Two suspension links end in balls under each end of a toy car's tub. This part shuts the balls in from below.

Datum: the tub's flat underside is z = 0, x runs outward from the car's middle, y across.
- Balls: 5.4 mm, centres at (33.5, ±19, 0); the tub holds their upper halves.
- Links: 2.8 mm necks, heading outward and 20.5° away from the centreline, and swinging from level to 30° below it.
- Tub: end wall at x = 28.5, below z = 0 too; pilots for 2.6 mm screws at (33.5, ±11).
- A switch lever at one end of the car: 3 mm wide in x about x = 32, sweeping y ±4 and standing 5 mm below z = 0. The switch's body, 6.9 mm in x and 12.7 mm in y about (32, 0), lies in a pocket of the tub, flush with z = 0, and only this part keeps it in. Both ends take the same part.

A stalled drive puts up to 12 N along each link, either way. Expect grit. We need 200,000 a year.

The part has to hold two balls, let their necks swing, keep the switch in and stay clear of its lever. I mould it in ABS as a 1.8 mm plate with a half-round cup of 4.1 mm radius at each end.

The sockets are 5.7 mm across, which leaves 0.3 mm of play and a wall of about 1.25 mm. Each cup is slotted along its link's heading. The slot starts 3.6 mm wide, so the 2.8 mm neck passes and the 5.4 mm ball does not. It runs right through the cup's underside, because the link drops to 30°.

At that angle 12 N pulls down with 12 x sin 30° = 6 N a ball. Two 2.6 mm screws in 2.9 mm holes, 8 mm inboard of the balls, carry it. The plate's inner edge stays 0.2 mm off the tub's wall. A 4 x 9 mm window gives the lever 0.5 mm all round, and the switch's body still rests on at least 1.3 mm of plate on every side of it.

The part in CadQuery (millimetres):

```python
"""Link plate."""

import math
import cadquery as cq

DRAFT = 0.6  # degrees, on moulded walls
PLAY = 0.3  # on the diameter, where one moulding turns in another
SIDES = (-1, 1)
CLEAR_L = 2.9
AXLE_X = 87.5
LINK_BALL = 5.4
SOCKET_OUT = 8.2
LINK_SLOT = 3.6
SOCKET_D = LINK_BALL + PLAY
TUB_BALL_X = 33.5
TUB_BALL_Y = 19
LOWER_BALL = (20.5, 31.5, 5)
TUB_X = 28.5
PLATE_T, PLATE_SCREW_Y = 1.8, 11
SWITCH_X = 32


def link_slot(at, toward, z0, z1, reach=6):
    """The mouth of a ball socket, in which the link's neck swings."""
    heading = math.degrees(math.atan2(toward[1] - at[1], toward[0] - at[0]))
    mouth = [(0.8, -LINK_SLOT / 2), (reach, -LINK_SLOT / 2 - 0.8), (reach, LINK_SLOT / 2 + 0.8), (0.8, LINK_SLOT / 2)]
    return (
        cq.Workplane("XY")
        .polyline(mouth)
        .close()
        .extrude(z1 - z0, taper=DRAFT)
        .rotate((0, 0, 0), (0, 0, 1), heading)
        .translate((at[0], at[1], z0))
    )


TUB_SOCKETS = [((TUB_BALL_X, side * TUB_BALL_Y), (AXLE_X - LOWER_BALL[0], side * LOWER_BALL[1])) for side in SIDES]  # and where each link leads


def make_link_plate():
    """Shuts the lower links' balls in under the tub; the switch's lever passes through it."""
    x0, x1 = TUB_X + 0.2, TUB_BALL_X + SOCKET_OUT / 2 - 0.2
    plate = (
        cq.Workplane("XY", origin=(x0, 0, -PLATE_T))
        .box(x1 - x0, 2 * TUB_BALL_Y, PLATE_T, centered=(False, True, False))
        .edges("|Z")
        .fillet(1)
    )
    for (x, y), toward in TUB_SOCKETS:
        cup = cq.Workplane("XY").sphere(SOCKET_OUT / 2, angle1=-90, angle2=0).translate((x, y, 0))
        ball = cq.Workplane("XY").sphere(SOCKET_D / 2).rotate((0, 0, 0), (0, 0, 1), 37).translate((x, y, 0))
        plate = plate.union(cup).cut(ball).cut(link_slot((x, y), toward, 0, -4.5))

    screws = (
        cq.Workplane("XY")
        .pushPoints([(TUB_BALL_X, side * PLATE_SCREW_Y) for side in SIDES])
        .circle(CLEAR_L / 2)
        .extrude(-PLATE_T)
    )
    window = cq.Workplane("XY").center(SWITCH_X, 0).rect(4, 9).extrude(-PLATE_T)
    return plate.cut(screws).cut(window)


result = make_link_plate()
```
